The gear case beside a stacker's drive wheel needs its lid, 300 a year. Datum: the wheel axle at the joint face; x across, z up, in mm.

The gear room has radii of 89 at z 0 and 76 at z 100, then narrows to about 52 either side at z 214 and ends at z 251, inside a 9 mm rim. The case's top, at z 285, carries the steering plate.
M6 screws: (±49, −85), (±98, 0), (±85, 110), (±68, 190), (±54, 273). Dowels, 6 mm: (−12, 268), (91, 55).

At z 100 a countershaft bearing, 40 × 12, sits in the lid from the joint face outward and loads it with up to 2 kN. At z 184 the 14 mm motor shaft passes through, with a 14 × 30 × 7 lip seal. Outside sits an 8 N·m brake: 110 mm flange, three M5 on a 94 mm circle, seat 15 mm from the joint face. Grease must go in, and warm air out.

The brake's seat, 15 mm out, sets the thickness. Plate of 15.9 mm leaves 0.9 to face off, over a 114 mm circle that clears the flange by 2 mm all round. A flat lid in S355 needs no pattern: it is laser-cut to the case's rim and screw bosses, then bored.

The bearing seat is 40 mm wide and 12 deep. A 32 mm relief goes 1 mm deeper, so only the outer ring touches, and almost 3 mm of plate still closes the end. The seal's bore is 8 mm deep, with a 1 mm lead-in, and narrows to 18 mm round the shaft. Blind dowel holes fix these bores to the case, as they set the gear centres.

The upper edge ends 1 mm below the case's top, so the steering plate rests on the case alone. An M12 hole takes the filler plug, and an M10 hole, high up at z 240, the breather.

The part in CadQuery (millimetres):

```python
"""Gear cover, drawn where it stands in the drive unit: the wheel axle lies at z = 115 and the joint face at y = 112.

+y points out of the case, so +x is to the left as seen from outside.
"""

import math
import cadquery as cq

T16 = 15.88
CLEAR = {3: 3.4, 4: 4.5, 5: 5.5, 6: 6.6, 8: 9, 10: 11, 12: 13.5}
LEAD_IN = 1  # chamfer where a pilot, bearing, seal, bush or pin enters its bore
EDGE_BREAK = 0.2  # brushed onto the cut edges that a hand meets, on blanks too large for the tumbler
SIDES = (-1, 1)  # right, left
WHEEL_D = 230
FIRST = (1.5, 19, 93)
SECOND = (2, 17, 83)
AXLE_Z = WHEEL_D / 2
COUNTER_Z = AXLE_Z + SECOND[0] * (SECOND[1] + SECOND[2]) / 2
MOTOR_Z = COUNTER_Z + FIRST[0] * (FIRST[1] + FIRST[2]) / 2
JOINT_Y = 112
COVER_Y = 112 + T16
CASE_TOP = 400
CASE_WALL = 9
ROOM_R = (89, 76, 52)
ROOM_TOP = 366
CAST_STOCK = 2
CASE_BOLTS = [(s * x, z) for s in SIDES for x, z in ((49, 30), (98, 115), (85, 225), (68, 305), (54, 388))]
CASE_DOWELS, FILLER, BREATHER = [(-12, 383), (91, 170)], (45, 160), (-36, 355)
BRAKE_PCD = 94
MOTOR_SHAFT_D = 14
BRAKE_D = 110
BRAKE_SEAT_Y, BRAKE_SEAT_D = JOINT_Y + 15, BRAKE_D + 4  # faced, and masked from the coating
SEAL_D = 30
SEAL_W = 7
COUNTER_SEAT_D = 40
DOWEL_SLIP = 6.1


def polar(r, angle, centre=(0, 0)):
    return centre[0] + r * math.cos(math.radians(angle)), centre[1] + r * math.sin(math.radians(angle))


def pear(more):
    """The gear room's outline, grown by more, as a plate on the joint face."""
    low, mid, top = [r + more for r in ROOM_R]
    axle, counter = (0, AXLE_Z), (0, COUNTER_Z)
    lean = math.degrees(math.asin((low - mid) / (COUNTER_Z - AXLE_Z)))
    flank = polar(mid, lean, counter)
    neck_z = MOTOR_Z + 30
    turn = math.degrees(math.atan2(flank[0] - top, neck_z - flank[1]))
    reach = 200 * math.tan(math.radians(turn / 2))  # from the neck's corner to the ends of its R200
    high = CASE_TOP + CAST_STOCK + 1
    corner = 12 + more / 3
    return (
        cq.Workplane("XZ", origin=(0, JOINT_Y, 0))
        .moveTo(0, AXLE_Z - low)
        .threePointArc(polar(low, (lean - 90) / 2, axle), polar(low, lean, axle))
        .lineTo(*flank)
        .threePointArc(polar(mid, turn, counter), polar(mid, 2 * turn - lean, counter))
        .lineTo(*polar(reach, turn - 90, (top, neck_z)))
        .tangentArcPoint((top, neck_z + reach), relative=False)
        .lineTo(top, high - corner)
        .tangentArcPoint((top - corner, high), relative=False)
        .lineTo(0, high)
        .close()
        .extrude(-T16)
        .mirror("YZ", union=True)
    )


def case_blank():
    """The joint face's rim with its screw bosses, as a plate."""
    return (
        pear(CASE_WALL)
        .pushPoints([p for p in CASE_BOLTS + CASE_DOWELS if p[1] < ROOM_TOP])
        .circle(9)
        .extrude(-T16)
        .faces("<Y")
        .wires()
        .toPending()
        .offset2D(11)  # out and back in blends each boss at R11
        .offset2D(-11)
        .extrude(-T16, combine=False)
        .cut(cq.Workplane("XY", origin=(0, 0, CASE_TOP - 1)).box(300, 300, 11, centered=(True, True, False)))
        .faces("<Y or >Y")
        .edges()
        .chamfer(EDGE_BREAK)
    )


def cover_plate():
    """The cover before it is faced for the brake."""
    joint = cq.Workplane("XZ", origin=(0, JOINT_Y, 0))
    return (
        joint.newObject(case_blank().vals())
        .pushPoints([(0, COUNTER_Z)])
        .cboreHole(32, COUNTER_SEAT_D, 12, 13)
        .pushPoints([(0, MOTOR_Z)])
        .cboreHole(MOTOR_SHAFT_D + 4, SEAL_D, LEAD_IN + SEAL_W)  # DIN 3760 seal, on the motor's plain shaft
        .edges(cq.selectors.BoxSelector((-1, JOINT_Y - 0.1, COUNTER_Z - 1), (1, JOINT_Y + 0.1, MOTOR_Z + 1)))
        .chamfer(LEAD_IN)
        .pushPoints(CASE_BOLTS)
        .hole(CLEAR[6])
        .pushPoints(CASE_DOWELS)
        .hole(DOWEL_SLIP, 12)
        .pushPoints([FILLER])
        .hole(12)
        .pushPoints([BREATHER])
        .hole(10)
        .pushPoints([polar(BRAKE_PCD / 2, angle, (0, MOTOR_Z)) for angle in (90, 210, 330)])
        .hole(5)
    )


brake_seat = (
    cq.Workplane("XZ", origin=(0, BRAKE_SEAT_Y, MOTOR_Z))
    .circle(BRAKE_SEAT_D / 2)
    .extrude(-(COVER_Y - BRAKE_SEAT_Y))
)

result = cover_plate().cut(brake_seat)
```
